- It stands on the right sole of a small biped and carries the front pivot of the ankle's roll axis, 17 mm above the table.
- Datum: the roll axis, at the upright's face toward the ankle. x points to the other foot, y up, z forward, away from the ankle.
- Pivot: a fixed acetal journal of 7.96 mm, reaching 1.7 mm past the datum face. The ankle rolls ±25° behind that face.
- Sole: its 2 mm floor has its upper face at y = -15, with countersunk M2 clearance holes at x = -2.5 and -13.5, z = 2.6. A recess wall stands at z = 4.8, another at x = -25.5.
- Load: 12.5 N down on the pivot when the robot tips over its toe.
- Yearly need: 100.

The load is small: 12.5 / (8 x 0.9) = 1.7 MPa on the straight part of the pivot bore. What shapes the piece is the joint to the sole. A bent foot of 1.5 mm sheet would give an M2 screw under four turns, so the upright is milled from 6061-T6 with a solid flange.

The flange is 3.5 mm high, which allows 3.5 / 0.4 = 8 full turns. It is 19 mm long, to span both screws, and 4.6 mm deep, which leaves 0.2 mm to the recess wall.

Above it the upright is a 1.5 mm plate. That is thinner than the journal's reach of 1.7 mm, so the whole bore has support. The bore is 8 mm with a 0.3 mm lead-in at each face, and about 2 mm of metal stays above it.

The top edge slopes from the eye toward the flange's outer end, since nothing needs the corner.

The part in build123d (millimetres):

```python
"""Front upright right."""

from functools import cache
from build123d import *

M16 = 1.6
M2 = 2
M25 = 2.5
CLEAR = {M16: 1.8, M2: 2.2, M25: 2.7}
SINK = {M16: 2.6, M2: 3.2}
SHEET = 1.5
LEAD_IN = 0.3
HORN_PATTERN = (10, 5)
HUB_HOLE = 7
PIVOT_D = 8
UPRIGHT = [(-17.5, -15, 0), (1.5, -15, 0), (1.5, -5.8, 2.5), (7.5, -5.2, 1.5), (7.5, 5.8, 2), (-6.7, 6.3, 3), (-17.5, -6.5, 2)]
UPRIGHT_FLANGE, UPRIGHT_SCREWS, UPRIGHT_SCREW_Z = (4.6, 3.5), (-2.5, -13.5), 2.6


def rounded(corners):
    """A polygon from (x, y, corner radius)."""
    with BuildSketch(mode=Mode.PRIVATE) as sketch:
        area = sum(a[0] * b[1] - b[0] * a[1] for a, b in zip(corners, corners[1:] + corners[:1]))
        Polygon(*[c[:2] for c in corners[::1 if area > 0 else -1]], align=None)
        for x, y, radius in corners:
            if radius:
                fillet(sketch.vertices().sort_by_distance((x, y, 0))[0], radius)
    return sketch.sketch


def block(x, y, z, mode=Mode.ADD):
    """A box between two values on each axis."""
    with Locations((sum(x) / 2, sum(y) / 2, sum(z) / 2)):
        Box(abs(x[1] - x[0]), abs(y[1] - y[0]), abs(z[1] - z[0]), mode=mode)


def facing(point, way):
    """A place on a face that looks along way."""
    return Location(Plane(point, z_dir=way))


def holes(places, d, depth, sink=None):
    with Locations(*places):
        if sink:
            CounterSinkHole(d / 2, sink / 2, depth, 90)
        else:
            Hole(d / 2, depth)


def both_faces(points, low, high):
    return [facing((x, y, z), (0, 0, way)) for x, y in points for z, way in ((high, 1), (low, -1))]


def bore(point, d, low, high):
    """A reamed hole with a lead-in at each end."""
    holes(both_faces([point], low, high), d, high - low, d + 2 * LEAD_IN)


def horn_points(turn=0):
    a, b = HORN_PATTERN[::-1] if turn else HORN_PATTERN
    return [(i * a / 2, j * b / 2) for i in (-1, 1) for j in (-1, 1)]


def horn_seat(low, high, turn=0, sunk=(-1, 1)):
    bore((0, 0), HUB_HOLE, low, high)
    holes([facing((x, y, high if way > 0 else low), (0, 0, way)) for x, y in horn_points(turn) for way in sunk], CLEAR[M16], high - low, SINK[M16])


def upright(driven):
    """Origin on the roll axis in the inner face; x inward, the flange outward along z."""
    (left, sole, _), (right, *_) = UPRIGHT[:2]
    with BuildPart() as part:
        extrude(rounded(UPRIGHT), SHEET)
        block((left, right), (sole, sole + UPRIGHT_FLANGE[1]), (0, UPRIGHT_FLANGE[0]))
        if driven:
            horn_seat(0, SHEET, sunk=(-1,))
        else:
            bore((0, 0), PIVOT_D, 0, SHEET)
        holes([facing((x, sole, UPRIGHT_SCREW_Z), (0, -1, 0)) for x in UPRIGHT_SCREWS], M2, UPRIGHT_FLANGE[1])
    return part.part


@cache
def make_front_upright_right():
    return upright(driven=False)


result = make_front_upright_right()
```
